Please draw the catch that lets a toy's rear wheel turn forward and stops it turning back. It must fall into place by itself, with no spring and no grease, about twice a second. We need 200,000 a year, two for each toy.

Take the axle as datum, x to the rear and z up. The catch swings on a fixed pin 3.0 mm across at x 6.8, z 10.3, between two faces 2.6 mm apart. The wheel has 30 gaps on its rim, from 15.3 mm diameter at the root to 17.2 mm outside. They are 0.75 mm wide at the root and 1.1 mm at the top. Going forward, the top of the wheel moves toward negative x. Going back, a rib pushes with up to 3.5 N. A 2 mm peg at x 3.1, z 13.3 limits the lift, which must be enough to clear the ribs. The toy is also carried upside down.

Its own weight is the only thing that drops it, so friction matters most. It is acetal, dry, with a 3.2 mm bore on the 3 mm pin and 0.2 mm free on each side of its 2.2 mm thickness. It weighs only about 0.07 g, so dirt or grease could hold it up.

The nose points forward and down from the pin. Its rear side is a ramp of roughly 45° that the ribs lift as the wheel rolls forward. Its front side is nearly radial. A rib moving back pushes on it along a line that passes about 3 mm below the pin, which pulls the nose deeper into the gap. The tip is 0.28 mm wide and enters 0.65 mm, so it falls in freely.

The top edge meets the peg after about 15° of lift, so the pawl cannot fall over backward. The outline is flat and constant, so a simple mould parted on one face makes it.

The model, in CadQuery:

```python
"""Pawl. Drawn about the wheel's axle, x to the rear; y here is the brief's z, up, and the thickness runs along z. Its ramp rides over the ribs going forward; its square nose locks them going back"""

import math
import cadquery as cq

PLAY = 0.1
RIB_ROOT_D = 15.3
PAWL_AT = (6.8, 10.3)
PAWL_TIP_ANGLE = 78
PAWL_T = 2.2
PAWL_PIN_D = 3
PAWL_HUB_D = 5.2


def at(radius, back):
    a = math.radians(PAWL_TIP_ANGLE)
    return radius * math.cos(a) + back * math.sin(a), radius * math.sin(a) - back * math.cos(a)


tip = RIB_ROOT_D / 2 + 0.3
hub = cq.Workplane("XY").moveTo(*PAWL_AT).circle(PAWL_HUB_D / 2).extrude(PAWL_T)
pawl = (
    cq.Workplane("XY")
    .polyline([
        at(tip, -0.38),
        at(tip, -0.1),
        at(tip + 1, 0.85),
        (PAWL_AT[0], PAWL_AT[1] - 1.6),
        (PAWL_AT[0], PAWL_AT[1] + 1.6),
        at(tip + 3.2, -0.6),
    ])
    .close()
    .extrude(PAWL_T)
    .union(hub)
    .faces(">Z")
    .workplane(origin=(*PAWL_AT, 0))
    .hole(PAWL_PIN_D + 2 * PLAY)
)

result = pawl
```
